- Floor of a sauce pump unit; it also carries the sauce tub's stand. Datum: middle of the rear edge, y forwards, x to the right seen from the front.
- It lies on a flat shelf with 7.5 mm holes at x = ±120, y = 46 and 371. Screws come from below; their other end can't be reached once the unit is built.
- A sheet box, 364 mm wide, goes onto it from y = 0 to 99 and becomes one piece with it. The box's lower edge lies 2 mm above the floor, clear of the bends.
- Two braces of 1.5 mm sheet come down from the box and are welded to the upper edges of the tray's sides, 20 mm up, from y = 271 to 332.
- The stand, 344 mm wide, rests loose on it from y = 109 to 396 and must not slide off.
- From below, a key needs 14 mm openings at (146, 39) and (106, 71), and an 8 mm drain tube passes at (-112, 71).
- The box's rear cover needs an M4 thread at x = 0, 11 mm up.
- Load: 185 N of sauce, 110 N of pump.
- Spills, daily wiping.
- 300 a year.

The shelf carries the weight, so the tray only needs to spread it and keep things in place. 304 sheet of 1.2 mm does that, and welds well to the box.

The sides and the front are folded up 20 mm. The sides place the box for welding. There are 365 mm between them: with 364 mm, just the box's width, it would have no play and might not drop in. It has 0.5 mm at each side, as either folded width can be some 0.3 mm out. The braces lie flat against the box, so with the box in the middle each stands on 1 mm of the side's 1.2 mm edge, enough for its weld. Strips of 2 mm hold the box off the floor while it is tacked. The slot that they leave under its front wall would let spilt sauce into the box, so after welding this slot and the gaps at its ends must be filled with food-grade silicone sealant. The front edge is at y = 406 and stops the stand, which has 9 mm of room there and 10.5 mm at each side.

Four clinch nuts take M6 screws from below the shelf. The rear flange is 18 mm high and holds one M4 clinch nut for the cover. It is only 327.6 mm wide, so that it fits between the box's own flanges.

Two 14 mm holes let the key through, and a 10 mm one passes the drain tube.

The blank is laser cut and folded with standard tools. Its long edges and larger openings are broken by 0.2 mm, as hands wipe it every day.

The front corners are closed. If the front and the sides ended with their bends, they would be 2.8 mm apart: spilt sauce would run out and under the tray, and their upright ends would be sharp. So above the bends the front flange runs on by 3.2 mm at each end and the side flanges by 1.8 mm forwards. The 0.2 mm left between them is welded shut, as is the hole of some 3 mm at each corner's foot, where the bends end; both are dressed smooth. The upright edges of the front corners and the sides' rear ends are broken by 0.2 mm too.

The model, in CadQuery:

```python
"""Pump tray. The origin lies on the underside, 76 mm in front of the rear edge, and y runs to the rear: the brief's y is 76 less this one."""

import cadquery as cq

THIN = 1.2
BEND_R = 2
SEAM = 0.2  # gap of a welded corner
EDGE_BREAK, SHORT_EDGE = 0.2, 35  # cut edges of the outer panels; holes up to 11 mm and the rear flange's ends stay square
RIM, RIM_SCREW = 18, 11  # return flanges that take the rear covers; their screws, from the outside
BOX_W = 364
BOX_PLAY = 0.5  # between the box and each side of the tray
BOX_Y = (-23, 76)
TRAY_FRONT, TRAY_H, TRAY_SCREWS = -330, 20, [(x, y) for x in (-120, 120) for y in (-295, 30)]
BLOCK_W = 85
PUMP_AT = (76, BOX_Y[0] + THIN + BLOCK_W / 2, 195)  # middle of the head's face
PORT_X = 50
INLET_BOLT = (20, 16)
INLET_ACCESS = 14
DRAIN_AT, DRAIN_TUBE = (-112, 5), 8  # its tube leaves through tray and shelf, where a worn seal shows
CLINCH = {4: (5.4, 7.9, 2), 5: (6.4, 8.7, 2), 6: (8.7, 11, 4)}  # hole, body, height

INLET_BOLTS = [(PORT_X + i * INLET_BOLT[0], i * INLET_BOLT[1]) for i in (-1, 1)]
SHELF_PORTS = [((PUMP_AT[0] + x, PUMP_AT[1] + y), INLET_ACCESS) for x, y in INLET_BOLTS] + [(DRAIN_AT, DRAIN_TUBE + 2)]

x, bend, rear = BOX_W / 2 + BOX_PLAY + THIN, BEND_R + THIN, BOX_Y[1]


def folded(heel, way, height):
    """The section of a floor from y = 0 to the heel, with a flange folded up there; way points from the heel into the tray."""
    return (
        cq.Workplane("YZ")
        .moveTo(0, 0)
        .lineTo(heel + way * bend, 0)
        .tangentArcPoint((heel, bend), relative=False)
        .lineTo(heel, height)
        .lineTo(heel + way * THIN, height)
        .lineTo(heel + way * THIN, bend)
        .tangentArcPoint((heel + way * bend, THIN), relative=False)
        .lineTo(0, THIN)
        .close()
    )


def holes(places, d):
    """Tools for holes through the floor."""
    return cq.Workplane("XY").pushPoints(places).circle(d / 2).extrude(THIN)


# floor and sides
tray = (
    cq.Workplane("XZ", origin=(0, TRAY_FRONT + bend, 0))
    .moveTo(-x, TRAY_H)
    .lineTo(-x, bend)
    .tangentArcPoint((-x + bend, 0), relative=False)
    .lineTo(x - bend, 0)
    .tangentArcPoint((x, bend), relative=False)
    .lineTo(x, TRAY_H)
    .lineTo(x - THIN, TRAY_H)
    .lineTo(x - THIN, bend)
    .tangentArcPoint((x - bend, THIN), relative=False)
    .lineTo(-x + bend, THIN)
    .tangentArcPoint((-x + THIN, bend), relative=False)
    .lineTo(-x + THIN, TRAY_H)
    .close()
    .extrude(TRAY_FRONT - rear + 2 * bend)
)
tray = tray.union(folded(TRAY_FRONT, 1, TRAY_H).extrude(x - bend, both=True))
tray = tray.union(folded(rear, -1, RIM).extrude(BOX_W / 2 - RIM - SEAM, both=True))

# above the bends the front and the sides run on, to close the front corners
tray = tray.union(
    cq.Workplane("XY", origin=(0, TRAY_FRONT + THIN / 2, bend))
    .box(2 * x, THIN, TRAY_H - bend, centered=(True, True, False))
)
tray = tray.union(
    cq.Workplane("XY", origin=(0, 0, bend))
    .pushPoints([(i * (x - THIN / 2), TRAY_FRONT + THIN + SEAM + bend / 2) for i in (-1, 1)])
    .box(THIN, bend, TRAY_H - bend, centered=(True, True, False))
)

tray = tray.cut(holes(TRAY_SCREWS, CLINCH[6][0]))
for at, d in SHELF_PORTS:
    tray = tray.cut(holes([at], d))
tray = tray.cut(
    cq.Workplane("XZ", origin=(0, rear, 0)).center(0, RIM_SCREW).circle(CLINCH[4][0] / 2).extrude(THIN)
)

# breaks the long top edges and the large openings, on both faces
tray = (
    tray.edges()
    .filter(lambda e: e.Length() > SHORT_EDGE and (e.geomType() == "CIRCLE" or e.Center().z > RIM_SCREW))
    .chamfer(EDGE_BREAK)
)

# breaks the upright edges of the front corners and of the sides' rear ends
tray = tray.cut(
    cq.Workplane("XY", origin=(0, 0, bend))
    .pushPoints([(i * u, v) for i in (-1, 1) for u, v in ((x, TRAY_FRONT), (x, rear - bend), (x - THIN, rear - bend))])
    .polygon(4, 2 * EDGE_BREAK)
    .extrude(TRAY_H)
)
# and the top of the sides' rear ends
tray = tray.cut(
    cq.Workplane("YZ").center(rear - bend, TRAY_H).polygon(4, 2 * EDGE_BREAK).extrude(BOX_W, both=True)
)

result = tray
```
